A suction fan hangs under an aluminium shelf in an indoor robot that works near people. Design the housing that holds it and quiets its exhaust.

Heights are measured down from the shelf's underside, on the fan's axis.
- Fan: 0.6 kg, 280 W; body 88 mm in diameter from 5.5 to 67.5 mm, tail 56 mm in diameter down to 97.5 mm. It blows out at the tail.
- A foam ring seals its inlet to the shelf.
- The fan must touch rubber only: a flat ring under the body, 4 mm thick, and a collar round it. Both are cut to suit.
- Exhaust leaves downward.
- An 8 mm cable leaves sideways through a grommet for a 12 mm hole.
- Room: 71 mm from the axis on one side, where the battery stands; 150 mm deep.
- The shelf can be drilled for screws from above.
- One per robot, 100 robots a year.

The housing has two chambers. The upper one holds the fan; the lower one takes its blast and lets it out through many small openings. An inner ledge between closed chambers would be hard to mould in one piece, so I print it in PA12 from powder.

The can is 116 mm outside with 3 mm walls. Its 110 mm bore leaves 11 mm round the fan for the rubber collar. The ledge is 71 mm down: with the 4 mm ring on it, the rubber is squeezed by 0.5 mm. The tail passes a 64 mm hole with 4 mm all round, so it touches nothing.

The floor ends at 112 mm, and the tail stands 11.5 mm above it. Eighteen radial slots of 20 x 7 mm give 2,330 mm2 of outlet. How quiet that is must be measured.

Three 9 mm bosses outside the bore take 3.5 mm tapping screws from the shelf. They reach 65 mm from the axis, clear of the battery. The cable's 12 mm hole opens into the lower chamber.

The model, in FreeCAD:

```python
"""Muffler. Hangs under the shelf: the fan stands on its ledge, and blows out through the slots in its floor."""

import FreeCAD as App
import Part
from FreeCAD import Vector

UP = Vector(0, 0, 1)
PILOT = 2.8
BOSS_D = 8
WALL = 3
FAN_TAIL = 56
MUFFLER_D, MUFFLER_L, MUFFLER_BOLTS, MUFFLER_LEDGE = 116, 112, 60.5, 71


def cylinder(d, z0, z1, x=0):
    """An upright cylinder between two heights."""
    return Part.makeCylinder(d / 2, z1 - z0, Vector(x, 0, z0))


def polar(shape, angles):
    """Copies of a shape, turned about the z axis."""
    return [shape.rotated(Vector(0, 0, 0), UP, a) for a in angles]


def slot(x, length, width, z, height):
    """A slot along x, centred at x, that rises from z."""
    r = width / 2
    x0, x1 = x - length / 2 + r, x + length / 2 - r
    a, b = Vector(x0, -r, z), Vector(x1, -r, z)
    c, d = Vector(x1, r, z), Vector(x0, r, z)
    edges = [
        Part.LineSegment(a, b).toShape(),
        Part.Arc(b, Vector(x1 + r, 0, z), c).toShape(),
        Part.LineSegment(c, d).toShape(),
        Part.Arc(d, Vector(x0 - r, 0, z), a).toShape(),
    ]
    return Part.Face(Part.Wire(edges)).extrude(Vector(0, 0, height))


MUFFLER_BOSSES = (-120, 0, 120)  # angles from the boss on -x
FAN_LEAD, FAN_LEAD_D = Vector(0, -MUFFLER_D / 2, -MUFFLER_LEDGE - 13), 12
MUFFLER_ID = MUFFLER_D - 2 * WALL

muffler = cylinder(MUFFLER_D, -MUFFLER_L, 0)
boss = cylinder(BOSS_D + 1, -20, 0, x=-MUFFLER_BOLTS)
muffler = muffler.multiFuse(polar(boss, MUFFLER_BOSSES)).removeSplitter()
muffler = muffler.cut(cylinder(MUFFLER_ID, -MUFFLER_LEDGE, 0))
muffler = muffler.cut(cylinder(FAN_TAIL + 8, WALL - MUFFLER_L, 0))
muffler = muffler.cut(cylinder(MUFFLER_ID, WALL - MUFFLER_L, -MUFFLER_LEDGE - WALL))

vent = slot(42, 20, 7, -MUFFLER_L, WALL)
muffler = muffler.cut(polar(vent, [i * 360 / 18 for i in range(18)]))

pilot = cylinder(PILOT, -13, 0.5, x=-MUFFLER_BOLTS)
muffler = muffler.cut(polar(pilot, MUFFLER_BOSSES))
muffler = muffler.cut(Part.makeCylinder(FAN_LEAD_D / 2, 12.5, FAN_LEAD + Vector(0, -0.5, 0), Vector(0, 1, 0)))

result = muffler.removeSplitter()
Part.show(result)
```
